- Middle block of a prosthetic foot: joins the ankle to a toe beam and a heel beam. 5 a year.
- Datum: ankle axis; x forward, z up.
- Ankle member on top, at z -24. M5 screws at x -42, y ±7 come from above; M5 screws at x -12, y ±7 go up into it from below. M3 screws from above at x -24 and x 1, y ±24.7.
- Toe beam: 48 mm wide, 14 mm thick at its screws, lies on top from x 6, z -26, sloping 15 deg down forward. Two M6 x 25 countersunk screws, 23 mm along it, ±11.
- Heel beam: 40 mm wide, lies underneath from x -22, z -28.5, sloping 18 deg down to the rear. Two M5 screws, 11 mm along, ±12.5.
- Load: 1130 N up on the toe beam, 120 mm along it, or on the heel beam.
- Foot shell: leaves 58 mm of width, and room down to z -47.

The toe beam sets the thickness. With 1130 N on its tip it pries about its rear end, so each M6 screw is pulled by 1130 × 120 / 23 / 2 = 2.9 kN. A plate from z -24 to -38 would leave only 6.3 mm of thread under the sloping seat. A keel 4.5 mm deep under those screws makes it 10.9 mm, and still clears the shell.

The heel beam lies in a channel 40.2 mm wide, whose sides hold it straight. Its seat and the toe beam's are milled on an angle plate; the rest is cut flat from 7075-T6.

The outline is 56 mm wide at the four M3 screws and waisted to 47.5 mm between them, to save weight. The front M5 screws go in from below, their heads sunk in 9.5 mm wells.

CAD program (build123d, mm):

```python
"""Foot fixture. Centre of the foot: a sloping seat on top for the toe beam, a sloping channel underneath for the heel beam."""

from build123d import *

PITCH = {2.5: 0.45, 3: 0.5, 4: 0.7, 5: 0.8, 6: 1, 8: 1.25}
CLEAR = {2.5: 2.9, 3: 3.4, 5: 5.5, 6: 6.6}
MEMBER_BASE = (-24, -16)
MEMBER_FEET = [(-29, -19), (-3, 5)]
FOOT_SCREW_Y = 24.7
REAR_BOLTS, FRONT_BOLTS = ([(x, y) for y in (-7, 7)] for x in (-42, -12))  # the front pair goes in from below
BOLT_WELL = (9.5, -32.5)
FIXTURE_BOTTOM, KEEL = -38, (15, 17, -42.5)  # the keel under the toe beam's screws: rear end, half width and bottom
FIXTURE = [(35, 22, 3), (20, 28, 9), (-1, 28, 9), (-9, 22, 7), (-17, 28, 9), (-38, 28, 9), (-48.5, 23, 2)]  # one side
TOE_ROOT = (6, -26)
TOE_SLOPE = 15
TOE_SCREWS = [(23, -11), (23, 11)]
HEEL_ROOT = (-22, -28.5)
HEEL_SLOPE = 18
HEEL = (62, 40, 7)
HEEL_SCREWS = [(11, -12.5), (11, 12.5)]
TOE_SEAT = Pos(TOE_ROOT[0], 0, TOE_ROOT[1]) * Rot(0, TOE_SLOPE, 0)
HEEL_SEAT = Pos(HEEL_ROOT[0], 0, HEEL_ROOT[1]) * Rot(0, 0, 180) * Rot(0, HEEL_SLOPE, 0)
Z = Vector(0, 0, 1)
STANDING = (Align.CENTER, Align.CENTER, Align.MIN)
CUT = Mode.SUBTRACT


def rectangle(a0, a1, b0, b1, r=0):
    return [(a, b, r) if r else (a, b) for a, b in ((a0, b0), (a1, b0), (a1, b1), (a0, b1))]


def both_sides(half):
    """An outline from its one side, mirrored about the first axis."""
    return [*half, *[(c[0], -c[1], *c[2:]) for c in half[::-1]]]


def outline(plane, corners, circles=(), blends=(), inset=0):
    """A sketch of a polygon and circles (a, b, r), with its corners and the blends (a, b, r) rounded."""
    with BuildSketch(plane) as sketch:
        if corners:
            Polygon(*[c[:2] for c in corners], align=None)
        for a, b, r in circles:
            with Locations((a, b)):
                Circle(r)
        for a, b, r in [*(c for c in corners if len(c) > 2), *blends]:
            fillet(sketch.vertices().sort_by_distance((a, b, 0))[0], r)
        if inset:
            offset(amount=-inset)
    return sketch.sketch


def upright(corners, z0, z1, mode=Mode.ADD, seat=Location(), **more):
    """Extrudes a plan (x, y) from z0 to z1, on a sloping seat if one is given."""
    plane = Plane(seat).offset(z0)
    extrude(outline(plane, corners, **more), abs(z1 - z0), dir=plane.z_dir * (z1 - z0), mode=mode)


def post(at, way, d, length, mode=Mode.ADD):
    with Locations(Plane(at, z_dir=way)):
        Cylinder(d / 2, length, align=STANDING, mode=mode)


def bore(at, way, d, depth, mouth=0):
    """A hole from a face inward; mouth is the diameter of its 90 degree countersink or lead-in."""
    post(at, way, d, depth, CUT)
    if mouth:
        with Locations(Plane(at, z_dir=way)):
            Cone(mouth / 2, d / 2, (mouth - d) / 2, align=STANDING, mode=CUT)


def tapped(at, way, size, depth, pitch=None):
    """A blind thread, with its tap drill two pitches deeper."""
    pitch = pitch or PITCH[size]
    bore(at, way, size, depth)
    bore(at, way, round(size - pitch, 1) if size > 2.5 else size - pitch, depth + 2 * pitch)


def spot(place, point):
    return (place * Pos(*point)).position


def heading(place, way):
    return spot(place, way) - place.position


FOOT_SCREWS = [(sum(foot) / 2, y) for foot in MEMBER_FEET for y in (-FOOT_SCREW_Y, FOOT_SCREW_Y)]

with BuildPart() as part:
    upright(both_sides(FIXTURE), FIXTURE_BOTTOM, MEMBER_BASE[0])
    upright(both_sides([(KEEL[0], KEEL[1], 6), (FIXTURE[0][0], KEEL[1])]), KEEL[2], FIXTURE_BOTTOM)
    upright(rectangle(-0.2, 40, -30, 30), 0, 20, CUT, TOE_SEAT)
    upright(rectangle(-0.3, 50, -HEEL[1] / 2 - 0.1, HEEL[1] / 2 + 0.1, 4.5), -20, 0, CUT, HEEL_SEAT)
    for points, d in ((REAR_BOLTS, 5), (FRONT_BOLTS, CLEAR[5])):
        for x, y in points:
            bore((x, y, MEMBER_BASE[0]), -Z, d, MEMBER_BASE[0] - FIXTURE_BOTTOM)
    for x, y in FRONT_BOLTS:
        bore((x, y, FIXTURE_BOTTOM), Z, BOLT_WELL[0], BOLT_WELL[1] - FIXTURE_BOTTOM)
    for x, y in FOOT_SCREWS:
        tapped((x, y, MEMBER_BASE[0]), -Z, 3, 6.5)
    for seat, screws, way, d in ((TOE_SEAT, TOE_SCREWS, -Z, 6), (HEEL_SEAT, HEEL_SCREWS, Z, 5)):
        for x, y in screws:
            bore(spot(seat, (x, y, 0)), heading(seat, way), d, 13)

result = part.part
```
